Three of these run the length of a wheeled laboratory table, 1,200 a year, and hold its two end frames together: two support the tabletop, and one lies low at the rear. Each fits between side rails 44.45 mm square whose facing sides are 1,123.95 mm apart; on the low one, two bracing strips also lap an upright face, between 252 and 324 mm either side of the midpoint, and each pushes or pulls with 550 N at 48 degrees. The worst-placed rail carries 2,855 N spread along its length, and all are wiped with wet cloths.

The most heavily loaded place sizes all three, so that one piece serves everywhere. The spread load gives 2,855 × 1,124 / 8 = 401 Nm at mid-span. A 44.45 mm square tube of S235 with a 2.8 mm wall then sees about 73 MPa at its weakest section, and sags about 2 mm.

The square section matches the side rails, so each end is a plain saw cut and a butt weld. Its flat sides also give the bracing strips a face to lap on without any shaping.

Welding closes both ends of the hollow, so a 4 mm vent lets the hot gas out. It goes through the lower wall only, at mid-length: out of sight, and away from wet cloths above. Mid-length is where bending is greatest, but the 73 MPa already allows for the hole. The rail is powder-coated with the welded frame.

CAD program (OpenSCAD, mm):

```openscad
// Long rail.

$fn = 96;

eps = 0.01;

IN = 25.4;
TOP_L = 48 * IN;
OVERHANG = IN / 8;
TUBE = 1.75 * IN;
TUBE_R = 4;
WALL = 2.8;  // 12 gauge
VENT_D = 4;  // under each rail that welding would close
LEG_X = TOP_L / 2 - OVERHANG - TUBE / 2;
LONG_RAIL_L = 2 * LEG_X - TUBE;

module rounded_bar(length, size, radius) {
    rotate([0, 90, 0])
        linear_extrude(height = length, center = true)
            offset(r = radius)
                square(size - 2 * radius, center = true);
}

module long_rail(length) {
    difference() {
        rounded_bar(length, TUBE, TUBE_R);
        rounded_bar(length + 2 * eps, TUBE - 2 * WALL, TUBE_R - WALL);

        // vent
        translate([0, 0, -TUBE])
            cylinder(h = TUBE, d = VENT_D);
    }
}

long_rail(LONG_RAIL_L);
```
